We need the light on the chest of a toy dog, 200,000 a year. It should glitter when its lamp flashes, not show one bright dot.

The body closes round it from left and right. Take the front face of the body's groove as datum. That face is not a full ring: it is the edges of four ribs, two on each side, 1.1 mm thick and 4.2 mm above and below the axis. The opening ahead of it is 17 mm across, with a 0.3 mm chamfer where it meets the groove. The groove is 19.6 mm across and 1.3 mm wide, and its bottom is flat, 8.95 mm below the axis. Behind the groove the way in is 14.8 mm across.

The lamp is a 3 mm LED with a 3.8 mm flange, 5.2 mm long in all. It comes in from behind, must sit on the axis and is glued. Ahead of the chest there is free room.

A child may get a grip on it, so allow for a 90 N pull straight out. Indoor use.

The part must pass light, scatter it and stay in the chest. Clear polystyrene, moulded in a polished cavity, does this cheaply.

The outside is a half ball of 8.4 mm radius made of flat facets. Each ring of corners is turned half a facet against the one before, so the flash breaks up. The inside is a smooth 6.9 mm radius, which leaves about 1.3 mm of wall behind the facets.

A 19.4 × 1.2 mm flange sits in the groove, and the closing body traps it. In a 90 N pull each of the four ribs bears on it with 22.5 N, about 0.9 mm outside its root. Spread over 1.1 + 2 × 0.9 = 2.9 mm of root, that bends it with 6 × 22.5 × 0.9 / (2.9 × 1.2²) = 29 MPa. Polystyrene breaks in bending at about 70 MPa. A sharp corner in front of the flange can raise the stress two and a half times, to about 73 MPa, and the flange may then crack in the pull. So that corner has a 0.3 mm radius, which keeps the stress down to about 1.4 × 29 = 41 MPa; the chamfer in the body leaves room for it. A flat 8.9 mm below the axis stops it turning. The gate goes on the rim opposite, so its mark stays off that seat.

A post inside has a 3.08 mm hole for the lamp. The lamp's flange stops at the post's mouth, which sets its depth, and the small gap takes the glue.

CAD program (build123d, mm):

```python
"""Chest dome. Z points out of the chest and X up. The flange's front face, at Z = -2.8, bears on the front face of the groove. Rings of facets, each turned half a facet against the one before."""

import math
from build123d import *

DRAFT = 1
LED_D = 3
LED_SOCKET_D = 5.2
GLUE_PLAY = 0.08
DOME_R = 8.4
DOME_WALL = 1.3
DOME_FACETS = 16
DOME_RINGS = 5
DOME_FLANGE_D, DOME_FLANGE_LEVELS, DOME_FLAT, DOME_LED = 19.4, (-4, -2.8), 8.9, -1.5
DOME_CORNER = 0.3  # radius in front of the flange, where a pull stretches the polystyrene


def polar(length, degrees):
    return Vector(length, 0).rotate(Axis.Z, degrees)


def post(at, d, tip, root, mode=Mode.ADD, draft=DRAFT):
    """A round post or cored hole along Z, d across at its tip and growing toward its root."""
    with Locations(Plane((*tuple(at)[:2], tip), z_dir=(0, 0, root - tip))):
        length, upright = abs(root - tip), (Align.CENTER, Align.CENTER, Align.MIN)
        if draft:
            Cone(d / 2, d / 2 + length * math.tan(math.radians(draft)), length, align=upright, mode=mode)
        else:
            Cylinder(d / 2, length, align=upright, mode=mode)


def bore(at, d, mouth, end, lead=0.0):
    """A hole of one size along Z, with a lead-in chamfer at its mouth."""
    post(at, d, mouth, end, Mode.SUBTRACT, draft=0)
    if lead:
        post(at, d, mouth + math.copysign(lead, end - mouth), mouth, Mode.SUBTRACT, draft=45)


def rib(xs, ys, tip, root, mode=Mode.ADD, draft=DRAFT, at=Location()):
    """A rib or pocket along Z that spans xs and ys at its tip and grows toward its root."""
    grow = 2 * abs(root - tip) * math.tan(math.radians(draft))
    middle, size = (sum(xs) / 2, sum(ys) / 2), (abs(xs[1] - xs[0]), abs(ys[1] - ys[0]))
    ends = [Pos(*middle, z) * Wire.make_rect(size[0] + more, size[1] + more) for z, more in ((tip, 0), (root, grow))]
    add(at * (Solid.make_loft(ends, ruled=True) if draft else Solid.extrude(Face(ends[0]), (0, 0, root - tip))), mode=mode)


def block(xs, ys, zs, mode=Mode.ADD, at=Location()):
    rib(xs, ys, *zs, mode=mode, draft=0, at=at)


def around(middle, size):
    return middle - size / 2, middle + size / 2


corners = [Vector(0, 0, DOME_R)]
for ring in range(DOME_RINGS):
    rise = math.radians(90 * ring / (DOME_RINGS + 0.3))
    count = DOME_FACETS if ring < DOME_RINGS - 1 else DOME_FACETS // 2
    corners += [polar(DOME_R * math.cos(rise) - 0.05, 360 * (k + ring / 2) / count) + Vector(0, 0, DOME_R * math.sin(rise)) for k in range(count)]
corners += [polar(DOME_R, 360 * k / DOME_FACETS) + Vector(0, 0, DOME_FLANGE_LEVELS[1]) for k in range(DOME_FACETS)]
with BuildPart() as room:
    Sphere(DOME_R - DOME_WALL - 0.2, arc_size1=0, align=(Align.CENTER, Align.CENTER, Align.MIN))
    post((0, 0), 2 * (DOME_R - DOME_WALL - 0.2), 0, DOME_FLANGE_LEVELS[0])
    post((0, 0), LED_SOCKET_D, DOME_LED, DOME_R, Mode.SUBTRACT)
with BuildPart() as dome:
    ConvexPolyhedron(corners, align=None)
    post((0, 0), DOME_FLANGE_D, *DOME_FLANGE_LEVELS, draft=0)
    fillet(dome.edges().filter_by(GeomType.LINE).filter_by_position(Axis.Z, *around(DOME_FLANGE_LEVELS[1], 0.1)), DOME_CORNER)
    block((-DOME_FLAT, -DOME_FLANGE_D), around(0, DOME_FLANGE_D), DOME_FLANGE_LEVELS, Mode.SUBTRACT)
    add(room.part, mode=Mode.SUBTRACT)
    bore((0, 0), LED_D + GLUE_PLAY, DOME_LED, DOME_R - DOME_WALL - 0.5, lead=0.2)

result = dome.part
```
